- Function: pass torque from a small pinion to the output gear of a micro servo, as one turning piece on a fixed 1.2 mm hardened pin.
- Heights start at the face it rests on.
- Input: pinion with 10 teeth, module 0.25, 20°, shift +0.45, tip 3.2 mm; axis 5.52 mm away, teeth up to 1.85. Ratio 3.4:1.
- Output: gear with 30 teeth, module 0.3, shift -0.45, tip 9.3 mm; axis 6.17 mm away on the opposite side, teeth from 1.85 to 4.1. It comes down from above. Ratio 30:11.
- Below 1.85 the output shaft is 3.2 mm thick.
- A fixed boss lies above, at 4.4.
- Stall torque 0.12 N m; about 390 rpm in use; greased.
- 50,000 pieces a year.

The ratios call for a 34-tooth wheel below and an 11-tooth pinion above. A hob could not cut the pinion down to the wheel's face, and two staked pieces would add a joint that carries 0.12 N m. Metal injection moulding makes both in one piece of 16MnCr5. Its thin hard case resists wear and leaves the tooth cores tough.

The wheel is 8.78 mm across and clears the output shaft by 0.18 mm. Its 1.55 mm face ends 0.3 mm below the output gear. The pinion rises to 4.25 mm, past the full face of that gear, and leaves 0.15 mm of end play.

With so few teeth the pinion would be undercut, so its profile is shifted outward by 0.45 module and the wheel's inward to suit its mate. The roots are fully rounded. The bore is reamed to 1.21 mm, for 0.01 mm of play, and the pinion's upper tooth ends are chamfered to lead in the output gear.

The model, in CadQuery:

```python
"""Third gear."""

import math
import cadquery as cq

# module, pinion, wheel, pinion_tip, wheel_tip, thinning: the wheel's teeth are thinned
THIRD_MESH = (0.25, 10, 34, 3.2, 8.78, 0.02)
LAST_MESH = (0.3, 11, 30, 4.14, 9.3, 0.01)
PRESSURE_ANGLE, SHIFT, DEDENDUM = 20, 0.45, 1.3
CENTRE_PIN_D = 1.2
PIN_PLAY = 0.01
THIRD_FACE = 1.55
THIRD_HEIGHT = 4.25
GEAR_LEAD_IN = 0.2


def gear_outline(module, teeth, shift, tip_d, thinning=0, gap_first=False):
    """Involute teeth with fully rounded roots, with a tooth on +x, or a gap."""
    angle, step = math.radians(PRESSURE_ANGLE), 2 * math.pi / teeth
    pitch_r, tip_r = module * teeth / 2, tip_d / 2
    base_r, root_r = pitch_r * math.cos(angle), pitch_r - module * (DEDENDUM - shift)
    thick = module * (math.pi / 2 + 2 * shift * math.tan(angle)) - thinning

    def half(r):
        lean = math.acos(min(base_r / r, 1))
        return thick / (2 * pitch_r) + math.tan(angle) - angle - math.tan(lean) + lean

    def polar(r, turn):
        return r * math.cos(turn), r * math.sin(turn)

    foot_r = max(base_r, root_r + base_r * (step / 2 - half(base_r)))
    radii = [foot_r + (tip_r - foot_r) * share for share in (0, 0.1, 0.3, 0.6, 1)]
    outline = cq.Workplane("XY").moveTo(*polar(foot_r, gap_first / 2 * step - half(foot_r)))
    for k in range(teeth):
        middle = (k + gap_first / 2) * step
        rise, fall = ([polar(r, middle + side * half(r)) for r in radii] for side in (-1, 1))
        outline = (
            outline.spline(rise[1:], includeCurrent=True)
            .threePointArc(polar(tip_r, middle), fall[-1])
            .spline(fall[-2::-1], includeCurrent=True)
            .threePointArc(polar(root_r, middle + step / 2), polar(foot_r, middle + step - half(foot_r)))
        )
    return outline.close()


def wheel_outline(mesh, gap_first=False):
    module, _, wheel, _, wheel_tip, thinning = mesh
    return gear_outline(module, wheel, -SHIFT, wheel_tip, thinning, gap_first)


def pinion(mesh, height):
    """The upper ends of its teeth are chamfered, to lead in the wheel that comes down past them."""
    module, teeth, _, pinion_tip, _, _ = mesh
    tip_r = pinion_tip / 2
    lead_in = (
        cq.Workplane("XZ")
        .polyline([
            (tip_r - GEAR_LEAD_IN, height),
            (tip_r + GEAR_LEAD_IN, height - 2 * GEAR_LEAD_IN),
            (tip_r + GEAR_LEAD_IN, height),
        ])
        .close()
        .revolve(360, (0, 0, 0), (0, 1, 0))
    )
    return gear_outline(module, teeth, SHIFT, pinion_tip).extrude(height).cut(lead_in)


bore_r = (CENTRE_PIN_D + PIN_PLAY) / 2
bore = cq.Workplane("XY").circle(bore_r).extrude(THIRD_HEIGHT)
bore_lead_in = cq.Workplane(obj=cq.Solid.makeCone(bore_r + GEAR_LEAD_IN, bore_r, GEAR_LEAD_IN))

result = (
    wheel_outline(THIRD_MESH, gap_first=True)
    .extrude(THIRD_FACE)
    .union(pinion(LAST_MESH, THIRD_HEIGHT))
    .cut(bore)
    .cut(bore_lead_in)
)
```
